A gear room in the side of a robot's wrist has to be closed against wet dust, with semi-fluid grease inside.

The room's mouth is a teardrop: a radius of 98 mm round one shaft and of 54 round another, 250 mm away. Round it runs a flat iron rim at least 18 wide, with twelve M6 threads, 12 deep, at even steps along the rim's middle, 9 mm out from the mouth's edge. The first lies on the line through both shafts, at the larger end. Take the rim's face as zero. Both shaft ends stand 3 mm above it as they turn; the gears stay 1 mm below.

Nothing limits the height outside, but the wrist swings close to pallets and people, so no screw head may stand out. Fitters take it off to reach the gears. Make it light, for 300 a year.

The joint carries no load beyond its own screws, so light metal will do: A356, sand-cast over one core, with only the joint face milled and the screw holes counterbored.

The plate is 14 high and follows the rim's teardrop. Inside it is hollowed 7 deep, which leaves 4 mm over the turning shaft ends and a 7 mm wall. Round the shaft at the larger end the cover rises in two steps, to 18 and then 24, and the hollow follows, so the wall stays about 7 mm and cools evenly. The solid edge round it is 16 thick as cast, so it cools last, and the foundry must feed it.

The land left round the hollow is about 19 wide. It beds on the rim with flange sealant, so there is no gasket to lose when a fitter opens it. The twelve heads sink 7 mm into counterbores of 11. That hides them and leaves 7 mm of metal under each. The top edge is rounded by 2 mm.

The part in build123d (millimetres):

```python
"""Far cover."""

import math
from collections import namedtuple
from build123d import *

STOCK = 4  # on cast faces that are machined, where a feature gives no other; the cover's joint face has 2
LEAD = 0.5  # lead-in chamfer
PITCH = {3: 0.5, 4: 0.7, 5: 0.8, 6: 1, 8: 1.25, 10: 1.5, 12: 1.75, 16: 2, 20: 2.5}
CORE = {3: 2.5, 4: 3.3, 5: 4.2, 6: 5, 8: 6.8, 10: 8.5, 12: 10.2, 16: 14, 20: 17.5}
CLEAR = {3: 3.4, 4: 4.5, 5: 5.5, 6: 6.6, 8: 9, 10: 11, 12: 13.5, 16: 17.5, 20: 22, 24: 26}
DRILL_POINT, CUTTER_R = 118, 9


def polar(radius, angle):
    return radius * math.cos(math.radians(angle)), radius * math.sin(math.radians(angle))


def circle_of(pcd, count, start=None):
    """A bolt circle; its first hole lies half a step off the x axis unless start is given."""
    first = 180 / count if start is None else start
    return [polar(pcd / 2, first + 360 * k / count) for k in range(count)]


def corners(x, y):
    return [(x, y), (-x, y), (-x, -y), (x, -y)]


def facing(origin, way, across=None):
    """A plane at origin that looks along way."""
    return Plane(origin, x_dir=across or ((0, 1, 0) if abs(way[0]) > 0.99 else (1, 0, 0)), z_dir=way)


DOWN = (0, 0, -1)
ORIGIN = (0, 0, 0)


def outline(points):
    """A face through (x, y) corners; a third number rounds that corner."""
    face = Face(Wire.make_polygon([(*p[:2], 0) for p in points]))
    for x, y, radius in (p for p in points if len(p) == 3):
        face = face.fillet_2d(radius, [min(face.vertices(), key=lambda v: math.hypot(v.X - x, v.Y - y))])
    return face


def turned(points, at=Plane.XY):
    """A solid of revolution about at's z, from (diameter, z) corners; a third number rounds that corner."""
    half = outline([(p[0] / 2, *p[1:]) for p in points])
    return Solid.revolve(Plane.XZ * half, 360, Axis.Z).moved(at.location)


def rod(d, start, end, at=Plane.XY):
    return Solid.make_cylinder(d / 2, abs(end - start), at.offset(min(start, end)))


def prism(points, start, end, at=Plane.XY):
    return Solid.extrude(at.offset(start) * outline(points), at.z_dir * (end - start))


def drop(large, small, length):
    """A teardrop: a circle of radius large at the origin, and one of radius small at x = -length."""
    slope = math.degrees(math.acos((large - small) / length))
    a, b = polar(large, 180 - slope), Vector(-length, 0) + Vector(polar(small, 180 - slope))
    return Wire([Edge.make_three_point_arc((a[0], -a[1]), (large, 0), a), Edge.make_line(a, b),
                 Edge.make_three_point_arc(b, (-length - small, 0), (b.X, -b.Y)), Edge.make_line((b.X, -b.Y), (a[0], -a[1]))])


Pad = namedtuple("Pad", "name at d inner stock points", defaults=(0, STOCK, [(0, 0)]))  # a round face, or a ring
Flat = namedtuple("Flat", "name at wide high stock", defaults=(STOCK,))  # a rectangular face
Seat = namedtuple("Seat", "name at d depth cored points", defaults=(0, [(0, 0)]))  # a bore that fits
Groove = namedtuple("Groove", "name at d width bore")  # for a circlip or an O-ring, below its plane
Tapped = namedtuple("Tapped", "name at points m depth through pitch", defaults=(False, None))
Drilled = namedtuple("Drilled", "name at points d depth sink sink_depth", defaults=(0, 0))  # right through, with a counterbore
Reamed = namedtuple("Reamed", "name at points d depth")
Blind = namedtuple("Blind", "name at points d depth")


def core_of(hole):
    return hole.m - hole.pitch if hole.pitch else CORE[hole.m]


def drilled_depth(hole):
    """To where a hole has its full diameter."""
    if isinstance(hole, Tapped) and not hole.through:
        return hole.depth + 3 * (hole.pitch or PITCH[hole.m])
    return hole.depth + (0.5 if isinstance(hole, Reamed) else 0)


def point_of(d):
    return d / 2 / math.tan(math.radians(DRILL_POINT / 2))


def cutter(cut):
    """What one feature takes away, about its own origin."""
    if isinstance(cut, Pad):
        return turned([(cut.inner, 0), (cut.d, 0), (cut.d, cut.stock + 3), (cut.inner, cut.stock + 3)])
    if isinstance(cut, Flat):
        return prism([(x, y, CUTTER_R) for x, y in corners(cut.wide / 2, cut.high / 2)], 0, cut.stock + 3)
    if isinstance(cut, Seat):
        return turned([(0, -cut.depth), (cut.d, -cut.depth), (cut.d, -LEAD), (cut.d + 2 * LEAD, 0), (cut.d + 2 * LEAD, 1), (0, 1)])
    if isinstance(cut, Groove):
        return rod(cut.d, -cut.width, 0)
    if isinstance(cut, Drilled):
        sink = cut.sink or cut.d
        return turned([(0, -cut.depth - 1), (cut.d, -cut.depth - 1), *([(cut.d, -cut.sink_depth), (sink, -cut.sink_depth)] if cut.sink else []), (sink, 1), (0, 1)])
    if isinstance(cut, Tapped) and cut.through:
        return rod(cut.m, -cut.depth - 1, 1)
    d, small = (cut.m, core_of(cut)) if isinstance(cut, Tapped) else (cut.d, cut.d - 0.25 * isinstance(cut, Reamed))
    deep = drilled_depth(cut)
    return turned([(0, -deep - point_of(small)), (small, -deep), *([(small, -cut.depth), (d, -cut.depth)] if small < d else []), (d, 1), (0, 1)])


def spots(cut, lift=0):
    """The places of a feature's holes, lift above its plane."""
    return [cut.at.location * Pos(x, y, lift) for x, y in getattr(cut, "points", [(0, 0)])]


def cutters(*cuts):
    return [shape.moved(place) for cut in cuts for shape in [cutter(cut)] for place in spots(cut)]


def machined(raw, cuts):
    """The raw piece with its faces, its seats and its holes cut, in this order."""
    with BuildPart() as piece:
        add(raw)
        for kinds in ((Pad, Flat), Seat, (Groove, Tapped, Drilled, Reamed), Blind):
            if tools := cutters(*(cut for cut in cuts if isinstance(cut, kinds))):
                add(tools, mode=Mode.SUBTRACT, clean=False)
    return piece.part


CROSS_X = -250
Cheek = namedtuple("Cheek", "side large small flange spigot screws")
FAR = Cheek(facing(ORIGIN, DOWN), 98, 54, 190, 140, circle_of(166, 10))
COVER_RIM = 18


def cover_screws(cheek):
    """Twelve places at even steps along the middle of a cheek's rim."""
    rim = drop(cheek.large + COVER_RIM / 2, cheek.small + COVER_RIM / 2, -CROSS_X)
    first = rim.param_at_point((cheek.large + COVER_RIM / 2, 0, 0))
    return [(round(p.X, 1), round(p.Y, 1)) for p in (rim.position_at((first + k / 12) % 1) for k in range(12))]


COVER_HIGH, COVER_RECESS, COVER_RING_TOP, COVER_CAP_TOP = 14, 7, 18, 24


def cover_cuts(cheek):
    return [Flat("joint face", facing((-92, 0, 0), DOWN), 496, 310, 2), Drilled("cover screws", Plane.XY.offset(COVER_HIGH), cover_screws(cheek), CLEAR[6], COVER_HIGH, 11, 7)]


def cover_outside(cheek):
    ring, cap = 1.5 * cheek.large, cheek.large
    with BuildPart() as outside:
        add(Solid.make_loft([Pos(0, 0, z) * drop(cheek.large + rim, cheek.small + rim, -CROSS_X) for z, rim in ((-2, COVER_RIM + 0.6), (COVER_HIGH, COVER_RIM))], ruled=True))
        fillet(outside.edges().group_by(Axis.Z)[-1], 2)
        add(turned([(0, 10), (ring + 8, 10), (ring, COVER_RING_TOP, 4), (cap + 4, COVER_RING_TOP, 3), (cap - 4, COVER_CAP_TOP, 6), (0, COVER_CAP_TOP)]))
    return outside.part


def cover_room(cheek):
    ring, cap = 1.5 * cheek.large, cheek.large
    with BuildPart() as room:
        add(Solid.make_loft([Pos(0, 0, z) * drop(cheek.large + rim, cheek.small + rim, -CROSS_X) for z, rim in ((-12, 1), (COVER_RECESS, -2))], ruled=True))
        fillet(room.edges().group_by(Axis.Z)[-1], 2)
        add(turned([(0, 0), (ring - 6, 0), (ring - 16, 11, 3), (cap - 10, 11, 3), (cap - 18, 17, 3), (0, 17)]))
    return room.part


cheek = FAR

with BuildPart() as cover:
    add(cover_outside(cheek))
    add(cover_room(cheek), mode=Mode.SUBTRACT)

result = machined(cover.part, cover_cuts(cheek))
```
